A camera pod hangs on each end of a tilting shaft, and this part joins the two. Measure outward along the shaft from the part's inner face, which runs 1 mm from the tilt housing.

The shaft is 25 mm across with a 12 mm bore for leads, and ends at 45. Two seats for M8 set screws with 5.5 mm points lie at 8, square to each other and 2.5 mm deep. An O-ring sits in a groove from 15 to 17.7 and must survive assembly. The pod is a stainless tube, 120 mm outside with 4 mm of wall, its axis at 75 and square to the shaft.

The fit on the shaft must stop a flame: 25 mm long at least, with 0.2 mm of play at most. The pod weighs 10 kg; the drive can give 18 N m. Rain and plant air. 120 a year.

Leads must pass, a flame must not. The bore of 25.04 mm runs on the shaft from the O-ring's groove to its chamfered end, about 26 mm. The part closes over that end but for a 16 mm hole for the leads.

The set screws' threads would cut the O-ring on its way in. Their holes therefore open into a relief, 27 mm wide and 12.5 deep, which the ring passes untouched; a 2 mm ramp then leads it into the bore.

Outside it is 56 mm across, which gives each M8 14.5 mm of thread. If one pod takes all 18 N m, each screw's point sees about 800 N. That diameter runs for 27 mm, just far enough to pass through the pod's curved wall all round for welding; beyond it a 36 mm nose saves room inside.

It is turned from 304, to weld to the pod. Bore and threads are finished after welding, which would distort them.

The part in build123d (millimetres):

```python
"""Pod neck. Two dog-point screws, square to each other, key it to the shaft. Their holes end in a relief that the O-ring passes untouched; a ramp leads it into the bore, which is a flame path."""

from build123d import *

POD_NECK_D = 56
POD_NECK_L = 27
POD_NECK_X = 103
RIGHT = (1, 0, 0)
AHEAD = (0, 1, 0)
SHAFT_D = 25
SHAFT_HALF = 148
NECK_SCREW = 8
NECK_NOSE_D = 36
AFTER_WELDING = 0.5
NECK_RELIEF_D = 27
NECK_RELIEF_L = 12.5
NECK_RAMP = 2


def facing(way, x=0, y=0, z=0):
    """A place whose z axis points that way."""
    return Location(Plane((x, y, z), x_dir=AHEAD if way[0] else RIGHT, z_dir=way))


def outline(plane, points):
    """A polygon; a third figure rounds that corner, or chamfers it if negative."""
    with BuildSketch(plane) as sketch:
        Polygon(*[p[:2] for p in points], align=None)
        for u, v, size in (p for p in points if len(p) > 2):
            corner = sketch.vertices().sort_by_distance((u, v, 0))[0]
            fillet(corner, size) if size > 0 else chamfer(corner, -size)
    return sketch.sketch


def section(*points):
    """Half the section of a round piece, as (diameter, z, corner)."""
    return outline(Plane.XZ, [(d / 2, *rest) for d, *rest in points])


class Drilled(BasePartObject):
    """A hole into the face at each place; a blind one ends in the drill's point."""

    def __init__(self, d, depth, blind=False):
        tip = depth + (0.3 * d if blind else 0)
        super().__init__(Solid.revolve(section((0, 1), (d, 1), (d, -depth), (0, -tip)).face(), 360, Axis.Z), mode=Mode.SUBTRACT)


NECK_SEAT, NECK_BORE = SHAFT_HALF - POD_NECK_X, SHAFT_D + 0.04
NECK_THREADS = [facing(way, way[0] * POD_NECK_D / 2, way[1] * POD_NECK_D / 2, NECK_SCREW) for way in (RIGHT, AHEAD)]


def neck_blank(stock=AFTER_WELDING):
    bore, end = NECK_BORE - 2 * stock, NECK_SEAT + 3
    with BuildPart() as blank:
        revolve(section((NECK_RELIEF_D, 0, -0.7), (POD_NECK_D, 0, -1), (POD_NECK_D, POD_NECK_L, -0.5), (NECK_NOSE_D, POD_NECK_L), (NECK_NOSE_D, end, -0.5), (16, end, -1), (16, NECK_SEAT), (bore, NECK_SEAT),
                        (bore, NECK_RELIEF_L + NECK_RAMP * (NECK_RELIEF_D - bore) / (NECK_RELIEF_D - NECK_BORE)), (NECK_RELIEF_D, NECK_RELIEF_L)), Axis.Z)
    return blank.part


with BuildPart() as neck:
    add(neck_blank(0))
    with Locations(*NECK_THREADS):
        Drilled(8, POD_NECK_D / 2)

result = neck.part
```
